Side panel of a transport robot's base. Datum: floor under the drive axle, x to the left, y to the rear.

- Lies on two posts at x = 227, with M4 threads at y = ±145, z = 150 and 232. The threads may be half a millimetre out of place.
- Covers the ends of the front and rear covers (x = 226.5), whose corners run from y = ±205 at z = 29 to ±235 at z = 228.
- Closes the deck's side up to z = 305; the deck's edge is at x = 216.
- Leaves a scanner's view free ahead of y = -160, from z = 176 to 211.
- Holds a round cover, centred at y = 0, z = 191, by four M4 screws on an 88 mm circle. Its hooks, 57.5 mm across, reach 4.4 mm behind the panel's face; a lead's plug passes 52 mm above centre.
- Sonar eyes, 15 mm: y = ±175 and ±197, z = 142.
- Two 25 mm buttons: y = 182, z = 225 and 266.
- 100 a year.

A flat panel with one folded edge needs no tool, so it is laser-cut from 2 mm 5052 aluminium, bent once and powder-coated. 5052 takes the tight inside radius of 2 mm.

The fold closes the deck's side. It reaches in to x = 217.5, which leaves 1.5 mm to the deck. Its ends stop at y = ±222, short of the corners. The upright edges are arcs that follow the neighbouring covers, and a 35 mm high notch frees the scanner.

Holes of 5.5 mm for the M4 screws give 0.75 mm of play all round, for the frame's error. Two millimetres hold under three M4 threads, so the round cover gets clinch nuts. A 68 mm hole clears its hooks, and a 20 mm one passes the plug.

The sonar holes are 15.5 mm and the button holes 25.4 mm, just enough to slip the parts in.

The part in FreeCAD (millimetres):

```python
"""Left flank."""

import math
import FreeCAD as App
import Part
from FreeCAD import Vector

WIDTH = 485
NOSE_Y = 316
FLANK_X = 229
CORNER_Y = 235
SKIRT_Z, WAIST_Z, DECK_Z = 29, 228, 305
CORNER_TUCK = 30
FLANK_T = 2
RIM = 13
RIM_END = 222
DECK_GAP = 1.5
SLOT_LOW, SLOT_HIGH, SLOT_Y = 176, 211, -160
COVER_Z = 191
COVER_PCD = 88
RING_BOARD_BORE = 68
RING_PLUG_R = 52
RING_PLUG_WAY = 20
SONAR_Z = 142
SONAR_FLANK_Y = 186
SONAR_D = 15
SONAR_PITCH = 22
SONAR_HOLE = SONAR_D + 0.5
BUTTON_Y = 182
BUTTON_Z = (266, 225)
BUTTON_D = 25
FLANK_IN = FLANK_X - FLANK_T
POST_Y = 145
SHELL_SCREW_Z = (150, 232)
CLEAR = {3: 3.4, 4: 4.5, 5: 5.5, 6: 6.6, 8: 9}
CLINCH = {4: (5.4, 7.9, 2), 5: (6.4, 8.7, 2)}  # shank, body, height
SIDES = (1, -1)
X = Vector(1, 0, 0)


def grid(x, y):
    return [(a * x / 2, b * y / 2) for a in SIDES for b in SIDES]


def block(x, y, z):
    return Part.makeBox(x[1] - x[0], y[1] - y[0], z[1] - z[0], Vector(x[0], y[0], z[0]))


def bore(shape, places, d, depth):
    """Holes down -x from each place."""
    return shape.cut([Part.makeCylinder(d / 2, depth, place, -X) for place in places])


def tuck(z):
    return ((z - WAIST_Z) / (WAIST_Z - SKIRT_Z)) ** 2


SONAR_EYES = [Vector(FLANK_X, end * SONAR_FLANK_Y + s * SONAR_PITCH / 2, SONAR_Z) for end in SIDES for s in SIDES]
COVER = Vector(FLANK_X, 0, COVER_Z)
COVER_SPOTS = grid(COVER_PCD / math.sqrt(2), COVER_PCD / math.sqrt(2))
COVER_SCREWS = [COVER + Vector(0, *spot) for spot in COVER_SPOTS]
SHELL_SCREWS = [Vector(FLANK_X, e * POST_Y, z) for e in SIDES for z in SHELL_SCREW_Z]
BUTTONS = [Vector(FLANK_X, BUTTON_Y, z) for z in BUTTON_Z]


def flank_sheet(bend):
    """The upright sheet, up to the bend."""
    edge = lambda s, z: Vector(FLANK_IN, s * (CORNER_Y - CORNER_TUCK * tuck(z)), z)
    middle = (SKIRT_Z + bend) / 2
    outline = Part.Wire([
        Part.Arc(edge(1, SKIRT_Z), edge(1, middle), edge(1, bend)).toShape(),
        Part.LineSegment(edge(1, bend), edge(-1, bend)).toShape(),
        Part.Arc(edge(-1, bend), edge(-1, middle), edge(-1, SKIRT_Z)).toShape(),
        Part.LineSegment(edge(-1, SKIRT_Z), edge(1, SKIRT_Z)).toShape(),
    ])
    return Part.Face(outline).extrude(X * FLANK_T)


def folded_rim(bend, t, r):
    """The bent rim under the deck, with inner radius r."""
    at = lambda x, z: Vector(x, -RIM_END, z)
    lip, cx = FLANK_X - RIM + DECK_GAP, FLANK_IN - r
    inner, outer = r * math.sqrt(0.5), (r + t) * math.sqrt(0.5)
    section = Part.Wire([
        Part.LineSegment(at(FLANK_X, bend - t), at(FLANK_X, bend)).toShape(),
        Part.Arc(at(FLANK_X, bend), at(cx + outer, bend + outer), at(cx, DECK_Z)).toShape(),
        Part.LineSegment(at(cx, DECK_Z), at(lip, DECK_Z)).toShape(),
        Part.LineSegment(at(lip, DECK_Z), at(lip, DECK_Z - t)).toShape(),
        Part.LineSegment(at(lip, DECK_Z - t), at(cx, DECK_Z - t)).toShape(),
        Part.Arc(at(cx, DECK_Z - t), at(cx + inner, bend + inner), at(FLANK_IN, bend)).toShape(),
        Part.LineSegment(at(FLANK_IN, bend), at(FLANK_IN, bend - t)).toShape(),
        Part.LineSegment(at(FLANK_IN, bend - t), at(FLANK_X, bend - t)).toShape(),
    ])
    return Part.Face(section).extrude(Vector(0, 2 * RIM_END, 0))


def flank_panel():
    """The left one, without the buttons' holes."""
    bend = DECK_Z - 2 * FLANK_T
    panel = flank_sheet(bend).fuse(folded_rim(bend, FLANK_T, FLANK_T)).removeSplitter()
    panel = panel.cut(block((0, WIDTH), (-NOSE_Y, SLOT_Y), (SLOT_LOW, SLOT_HIGH)))  # the lidar's slot
    panel = bore(panel, SHELL_SCREWS, CLEAR[5], FLANK_T)
    panel = bore(panel, COVER_SCREWS, CLINCH[4][0], FLANK_T)
    panel = bore(panel, SONAR_EYES, SONAR_HOLE, FLANK_T)
    panel = bore(panel, [COVER], RING_BOARD_BORE, FLANK_T)
    panel = bore(panel, [COVER + Vector(0, 0, RING_PLUG_R)], RING_PLUG_WAY, FLANK_T)
    return panel


panel = bore(flank_panel(), BUTTONS, BUTTON_D + 0.4, FLANK_T)

result = panel.removeSplitter()
Part.show(result)
```
